- Joins the turning upper part of a robot arm to its slewing bearing.
- Datum: bearing axis, at the lower face of the outer ring; z up.
- Outer ring 95 mm across and 15 mm high, with eight M4 screws from below on an 83 mm circle.
- Inner ring fixed, 65.5 mm across, its top level with the outer ring's at z = 15.
- Turret floor above, underside at z = 27: a 58 mm recess 4.5 mm deep, eight M5 screws from above on the same 83 mm circle, midway between the M4, and a 6 mm dowel 50 mm from the axis, in line with an M4.
- Inside stands a fixed clamp collar, 40 mm across, from z = 15 to 29. Its screw, at z = 22 and 14.5 mm beside the axis, needs a key from outside; the screw's head reaches 23 mm from the axis.
- A fixed flange 150 mm across lies below, top at z = −3.
- 260 N m of tilt at peak; cardboard dust.
- 300 a year.

Bearing seat, floor face and centring spigot must run true to one axis, so this is a turned part. C45 expands with the bearing's steel and holds short M4 threads well: tilt puts 4 × 260 / (8 × 0.083) = 1.6 kN on the worst screw. Nickel plating keeps the bare barrel from rusting.

The barrel is 112 mm across, 8.5 mm of wall round the ring. A 12 mm web above carries both sets of threads and reaches the floor. A 1 mm relief inside 74 mm leaves a narrow land, so the outer ring sits on its outer part only, and keeps the turning web 1 mm clear of the fixed inner ring. The 50 mm bore clears the collar's screw head by 2 mm, and a 58 mm spigot, 4 mm high, centres the floor.

The wall runs 2 mm below the ring and stops 1 mm above the fixed flange, as a dust gap. A 6.5 mm cross hole for the key passes between two neighbouring threads. Left open, it lets dust in above the bearing, so a 10 mm length of 7 mm rubber cord, 0.5 mm oversize to grip, plugs it once the collar is tight. Pushed in just below the barrel's surface, the plug ends about 20 mm short of the bore, clear of the fixed collar; a wood screw draws it out if the collar must be reached again.

CAD program (CadQuery, mm):

```python
"""Bearing housing."""

import math
import cadquery as cq

HEADING = -55  # of the turret, from +x
SLIP = 0.02  # off the shaft
REAM_STOCK = 0.2
LEAD_IN = 0.4
SLEW_D = 95
SLEW_WIDTH = 15
SLEW_OUTER_PCD = 83
SLEW_SCREWS = 8
WAIST_CLAMP_WIDTH = 14
WAIST_CLAMP_SCREW_AT = (14.5, 6)
WAIST_CLAMP_ACCESS = 6.5
HOUSING_D, HOUSING_SKIRT, HOUSING_WEB = 112, 2, 12
HOUSING_BORE, HOUSING_RELIEF, HOUSING_SPIGOT_D, HOUSING_SPIGOT, HOUSING_DOWEL_AT = 50, 74, 58, 4, (-50, 0)
TURRET_DOWEL = 6


def polar(radius, angle):
    return radius * math.cos(math.radians(angle)), radius * math.sin(math.radians(angle))


def circle_of(d, count, start=0):
    return [polar(d / 2, start + k * 360 / count) for k in range(count)]


def turned(*corners):
    """A round piece whose half section runs through corners (diameter, z) or (diameter, z, chamfer)."""
    points, outline = [cq.Vector(c[0] / 2, c[1]) for c in corners], []
    for k, corner in enumerate(corners):
        neighbours = (points[k - 1], points[(k + 1) % len(points)])
        outline += [points[k] + (n - points[k]).normalized() * corner[2] for n in neighbours] if len(corner) > 2 else [points[k]]
    return cq.Workplane("XZ").polyline(outline).close().revolve(360, (0, 0, 0), (0, 1, 0))


SLEW_OUTER_HOLES = circle_of(SLEW_OUTER_PCD, SLEW_SCREWS)
FLOOR_HOLES = circle_of(SLEW_OUTER_PCD, SLEW_SCREWS, 180 / SLEW_SCREWS)


def make_bearing_housing():
    top, spigot = SLEW_WIDTH + HOUSING_WEB, HOUSING_SPIGOT_D - SLIP
    housing = turned((SLEW_D, -HOUSING_SKIRT, 1), (HOUSING_D, -HOUSING_SKIRT, LEAD_IN), (HOUSING_D, top, LEAD_IN), (spigot, top),
                     (spigot, top + HOUSING_SPIGOT, LEAD_IN), (HOUSING_BORE, top + HOUSING_SPIGOT), (HOUSING_BORE, SLEW_WIDTH + 1),
                     (HOUSING_RELIEF, SLEW_WIDTH + 1), (HOUSING_RELIEF, SLEW_WIDTH), (SLEW_D, SLEW_WIDTH))
    housing = (
        housing.copyWorkplane(cq.Workplane("XY", origin=(0, 0, top)))
        .pushPoints(SLEW_OUTER_HOLES).circle(4 / 2).cutBlind(-HOUSING_WEB)
        .pushPoints(FLOOR_HOLES).circle(5 / 2).cutBlind(-HOUSING_WEB)
        # a blind fitted hole; its drill goes a millimetre deeper
        .pushPoints([HOUSING_DOWEL_AT]).circle(TURRET_DOWEL / 2).cutBlind(-7)
        .pushPoints([HOUSING_DOWEL_AT]).circle((TURRET_DOWEL - REAM_STOCK) / 2).cutBlind(-(7 + 1))
    )
    # the way for the clamp screw's key, plugged with rubber cord afterwards
    access = (
        cq.Workplane("XZ", origin=(*WAIST_CLAMP_SCREW_AT, SLEW_WIDTH + WAIST_CLAMP_WIDTH / 2))  # under its screw's head
        .circle(WAIST_CLAMP_ACCESS / 2)
        .extrude(-HOUSING_D / 2)
        .rotate((0, 0, 0), (0, 0, 1), -HEADING)
    )
    return housing.cut(access)


result = make_bearing_housing()
```
